Three of these, with a fourth of another kind, hold the lid of a hand-cranked washer on its rim. That makes 150,000 a year.

Sizes in mm from the axis of the bar that the part swings on; x outward, z up.

- Bar: 3 across, 28 long, both ends free; a web 24.2 wide joins it to the rim from inside.
- Rim: round, 174.5 in radius, its outer face 4 inside the bar, its lower edge at z = −5.
- Lid: a lug 24.2 wide reaches out to x = 1.5, with its top at z = 11.2. On it lies a bead, 1.8 across and 14 long, centred at x = −0.5, z = 11. The lid's skirt above stands at x = −3.5.
- The lid pulls up with at most 28 N.
- A wet thumb opens it; it then swings out 90 degrees and stops.
- It must go on without tools and stay on when open.

It has to snap twice, once onto the bar and thousands of times over the lid's bead, so I choose acetal, injection-moulded, for its spring.

Two legs, 1.6 mm thick and 25.1 mm apart, carry 3.3 mm eyes. Each overlaps its end of the bar by 1.45 mm: one eye is hooked on first, then the other leg is sprung over. At the eyes the legs keep 16.8 mm², so 28 N gives 1.7 MPa.

A lip joins the legs over the lug. Its own 1.8 mm bead swings at a radius of 12.35 mm, and the lid's lies at 11.0 mm. They are 1.34 mm apart where they need 1.8, so they overlap by 0.46 mm. The eyes' play lets the latch rise by 0.15 mm, and the lip springs by the other 0.31 mm and clicks.

Core and cavity shut along the legs' edges, so the back edge leans 3 degrees and the front 7. The legs' toes meet the rim at 90 degrees and stop the open latch.

CAD program (FreeCAD, mm):

```python
"""Latch."""

import FreeCAD as App
import Part
from FreeCAD import Vector
from math import radians, tan

DRAFT = 0.6  # degrees on ribs, bosses and bores
SHUT_OFF = 3  # degrees on edges along which core and cavity shut on each other
PLAY = 0.3
BAR_D = 3
LATCH_W = 28
LATCH_T = 1.6
LATCH_ROUND = 4
LATCH_FRONT, LATCH_BACK, LATCH_TOP, LATCH_WINDOW = 4, -3.4, 13.5, 4.5
LATCH_TOE, LATCH_HEEL = 5, -4.5  # the legs' ends, which stop the open latch on the rim
HOOK_BACK = -8.2
BEAD_D = 1.8
LATCH_BEAD = (-1.9, 12.2)
CATCH_W = 14
LUG_W = LATCH_W - 2 * LATCH_T - 2 * PLAY


def lean(height, angle=DRAFT):
    return abs(height) * tan(radians(angle))


def pad(x0, x1, width, z0, z1, draft=DRAFT):
    """A rib or a pocket along X, which narrows by its draft from z0 toward z1."""
    height = abs(z1 - z0)
    inset = lean(height, draft)
    y = width / 2
    wedge = Part.makeWedge(x0, 0, -y, -y + inset, x0 + inset, x1, height, y, y - inset, x1 - inset)
    wedge.rotate(Vector(0, 0, 0), Vector(1, 0, 0), 90 if z1 > z0 else -90)
    wedge.translate(Vector(0, 0, z0))
    return wedge


def latch_eye():
    """The legs spring over the ends of the rim's bar."""
    return Part.makeCylinder((BAR_D + PLAY) / 2, 2 * LATCH_W, Vector(0, -LATCH_W, 0), Vector(0, 1, 0))


def latch_hollow():
    """The room between the legs, under the lip and behind the front plate."""
    room = pad(HOOK_BACK, LATCH_TOE + 1, LUG_W + 3 * PLAY, LATCH_HEEL, LATCH_TOP - LATCH_T)
    room = room.cut(pad(LATCH_FRONT - PLAY - LATCH_T, LATCH_TOE + 2, LATCH_W, LATCH_TOP, LATCH_WINDOW))
    return room.makeFillet(LATCH_T / 3, [e for e in room.Edges if e.CenterOfMass.z > LATCH_WINDOW + 1])


def latch_side():
    """The legs' outline: both edges lean, as the mould shuts along them"""
    points = [
        (LATCH_TOE, LATCH_HEEL),
        (LATCH_FRONT - 0.1, LATCH_WINDOW),
        (LATCH_FRONT - 0.3, LATCH_TOP),
        (LATCH_BACK, LATCH_TOP),
        (LATCH_BACK - lean(LATCH_TOP - LATCH_HEEL, SHUT_OFF), LATCH_HEEL),
    ]
    outline = Part.makePolygon([Vector(x, -LATCH_W, z) for x, z in points + points[:1]])
    side = Part.Face(outline).extrude(Vector(0, 2 * LATCH_W, 0))

    def height_and_reach(edge):
        return edge.CenterOfMass.x + edge.CenterOfMass.z

    side = side.makeFillet(1.5, [max(side.Edges, key=height_and_reach)])
    return side.makeFillet(LATCH_ROUND, [min(side.Edges, key=height_and_reach)])


latch = (
    pad(LATCH_BACK - 1, LATCH_TOE + 1, LATCH_W + PLAY, LATCH_HEEL, LATCH_TOP)
    .common(latch_side())
    .cut(latch_hollow())
    .cut(latch_eye())
)
bead = Part.makeCylinder(
    BEAD_D / 2, CATCH_W, Vector(LATCH_BEAD[0], -CATCH_W / 2, LATCH_BEAD[1]), Vector(0, 1, 0)
)

result = latch.fuse(bead).removeSplitter()
Part.show(result)
```
